- Adapter between a servo and the round lantern that holds it over a router's vertical ball screw.
- Datum: the lantern's end face. From it stands a pilot 50 across and 4 high, and four M5 threads lie on a 60 circle, on the diagonals.
- Servo: flange 80 square, spigot 70 across and 3 high, four screws M6 on a 90 circle, also on the diagonals. Its shaft is 40 long and must reach 25 past the datum into the lantern.
- Peak torque is 9.6 N m; the motor, about 4.3 kg, stands on top.
- Both shafts must share an axis.
- 300 a year.

The shaft sets the thickness: 40 less 25 leaves 15. Within that, two sets of screws have to pass each other.

A 70.04 recess, 9 deep from the motor's side, centres the servo and also hides the M5 heads. They sit on the remaining 6 mm web, are 5 high, and end 1 below the motor's spigot. The 50.04 hole through the web fits the lantern's pilot. The M6 threads lie outside the recess with 7 of metal between.

I mill it from 6061 block, 80 square like the flange. Recess and hole are both cut from the same side in one clamping, so the alignment doesn't depend on turning the piece over. The fits have 0.04 of play.

CAD program (FreeCAD, mm):

```python
"""Motor plate."""

import math
import FreeCAD as App
import Part
from FreeCAD import Vector


def circle_of(count, radius, start=0):
    return [(radius * math.cos(math.radians(start + 360 * k / count)), radius * math.sin(math.radians(start + 360 * k / count))) for k in range(count)]


CLEAR = {3: 3.4, 4: 4.5, 5: 5.5, 6: 6.6, 8: 9, 10: 11, 12: 13.5}
SERVO_W = 80
SERVO_SPIGOT = 70
SERVO_SHAFT = 19
SERVO_SHAFT_L = 40
SERVO_SCREWS = circle_of(4, 45, 45)
SERVO80 = dict(w=SERVO_W, spigot=SERVO_SPIGOT, pilot=3, shaft=SERVO_SHAFT, shaft_l=SERVO_SHAFT_L, screw=6, holes=SERVO_SCREWS, flange_t=10, flute=15, rotor=(46, 85))
CAP_SCREWS = circle_of(4, 30, 45)
LANTERN_PILOT = (50, 4)
PILOT_PLAY = 0.04
MOTOR_PLATE_WEB = 6
SHAFT_IN = 25


def barrel(d, z0, z1, points=((0, 0),)):
    return [Part.makeCylinder(d / 2, z1 - z0, Vector(x, y, z0)) for x, y in points]


size = SERVO80

t = size["shaft_l"] - SHAFT_IN
plate = Part.makeBox(size["w"], size["w"], t, Vector(-size["w"] / 2, -size["w"] / 2, 0))
corners = [e for e in plate.Edges if e.BoundBox.ZLength > t / 2]
plate = plate.makeFillet(5, corners)

plate = plate.cut(barrel(LANTERN_PILOT[0] + PILOT_PLAY, 0, t))
plate = plate.cut(barrel(size["screw"], 0, t, size["holes"]))
plate = plate.cut(barrel(CLEAR[5], 0, t, CAP_SCREWS))
plate = plate.cut(barrel(size["spigot"] + PILOT_PLAY, MOTOR_PLATE_WEB, t))

result = plate.removeSplitter()
Part.show(result)
```
